A cleaning robot drives on to its dock to charge. Two of these bring the current from the dock to flat pads on its underside.

Datum: the middle of a parked pad; distances toward the dock's tower, heights from the floor, in mm.

- The nickel-plated pad is 17.5 long and 16.5 wide, and lies at height 9.0. It slides in toward the tower.
- The dock's floor gives a flat seat at height 2.0. A block clamps the part from above as far as 21.5; its pegs, 2.4 in diameter, reach down into the seat at 26.5 and 35.5.
- A wire arrives at 66.5.
- The slot in the dock's top is 10 wide, and runs from 19.5 to -7.
- 0.6 A at 19 V, with about 1 N on the pad.
- Thousands of dockings, damp mops nearby.
- 100,000 a year.

The part is conductor and spring at once, which suits phosphor bronze: a strip 8 mm wide and 0.3 thick, stamped and formed in a progressive die, then nickel plated to match the pad.

A flat root lies on the seat, with two 2.5 mm holes over the pegs and a 1.2 mm eye for the wire. Ahead of the clamp the leaf rises at 20 degrees to a rounded crest under the pad's middle. Past the crest it falls at 40 degrees, so that the arriving pad rides up on it and doesn't catch an end.

From the clamp to the crest is 21 mm, which gives a stiffness of 0.6 N/mm. A force of 1 N bends the root with about 180 MPa, well within the alloy's spring range.

The shape given here just reaches the pad at 9.0 mm. To press with 1 N, the die must set the crest about 1.6 mm higher; force and set are to be tested on first samples.

CAD program (FreeCAD, mm):

```python
"""Dock contact. A leaf, clamped at its root, whose crest presses on the robot's pad.

The middle of the parked pad lies at x = -103.5, y = 0; the tower lies toward -x, and z is the height from the floor.
"""

import math
import FreeCAD as App
import Part
from FreeCAD import Vector

PAD_T = 0.4
PLINTH_Z = 9.4
SOLE_Z = 0.8
SOLE_T = 1.2
CONTACT_X0, CONTACT_KNEE_X, CONTACT_W, CONTACT_T, CONTACT_RISE, CONTACT_PEGS, CONTACT_PEG_HOLE = -172, -123, 8, 0.3, 20, (-139, -130), 2.5


def hole(x, diameter, mouth, floor):
    return Part.makeCylinder(diameter / 2, floor - mouth, Vector(x, 0, mouth))


CONTACT_BEND, CONTACT_CREST, CONTACT_TAIL = 2, 3, 4
CONTACT_EYE = CONTACT_X0 + 2, 1.2  # x and diameter of the hole that takes the wire


def contact_ramp():
    """Length of the straight ramp that brings the crest up to the charging pad."""
    rise = math.radians(CONTACT_RISE)
    climb = PLINTH_Z - PAD_T - (SOLE_Z + SOLE_T + CONTACT_T)
    return (climb - (CONTACT_BEND + CONTACT_CREST + CONTACT_T) * (1 - math.cos(rise))) / math.sin(rise)


def along(angle, length):
    """Vector of this length in the XZ plane, at an angle in degrees from +x."""
    a = math.radians(angle)
    return Vector(length * math.cos(a), 0, length * math.sin(a))


z = SOLE_Z + SOLE_T + CONTACT_T / 2
y = -CONTACT_W / 2

# centres of the two bends
knee = Vector(CONTACT_KNEE_X, y, z + CONTACT_BEND + CONTACT_T / 2)
crest = knee + along(CONTACT_RISE, contact_ramp()) + along(CONTACT_RISE - 90, CONTACT_BEND + CONTACT_CREST + CONTACT_T)


def side(offset):
    """Edges of one side of the leaf, offset upward from its middle line, and their two ends."""
    knee_r = CONTACT_BEND + CONTACT_T / 2 - offset
    crest_r = CONTACT_CREST + CONTACT_T / 2 + offset
    start = Vector(CONTACT_X0, y, z + offset)
    k0, k1, k2 = [knee + along(a - 90, knee_r) for a in (0, CONTACT_RISE / 2, CONTACT_RISE)]
    c0, c1, c2 = [crest + along(a + 90, crest_r) for a in (CONTACT_RISE, -CONTACT_RISE / 2, -2 * CONTACT_RISE)]
    end = c2 + along(-2 * CONTACT_RISE, CONTACT_TAIL)
    curves = [
        Part.LineSegment(start, k0),
        Part.Arc(k0, k1, k2),
        Part.LineSegment(k2, c0),
        Part.Arc(c0, c1, c2),
        Part.LineSegment(c2, end),
    ]
    return [c.toShape() for c in curves], start, end


top, top_start, top_end = side(CONTACT_T / 2)
bottom, bottom_start, bottom_end = side(-CONTACT_T / 2)
tip = Part.makeLine(top_end, bottom_end)
root = Part.makeLine(bottom_start, top_start)
profile = Part.Wire(top + [tip] + bottom[::-1] + [root])
leaf = Part.Face(profile).extrude(Vector(0, CONTACT_W, 0))

holes = [hole(peg, CONTACT_PEG_HOLE, 0, 4) for peg in CONTACT_PEGS]
holes.append(hole(CONTACT_EYE[0], CONTACT_EYE[1], 0, 4))
leaf = leaf.cut(holes)

result = leaf
Part.show(result)
```
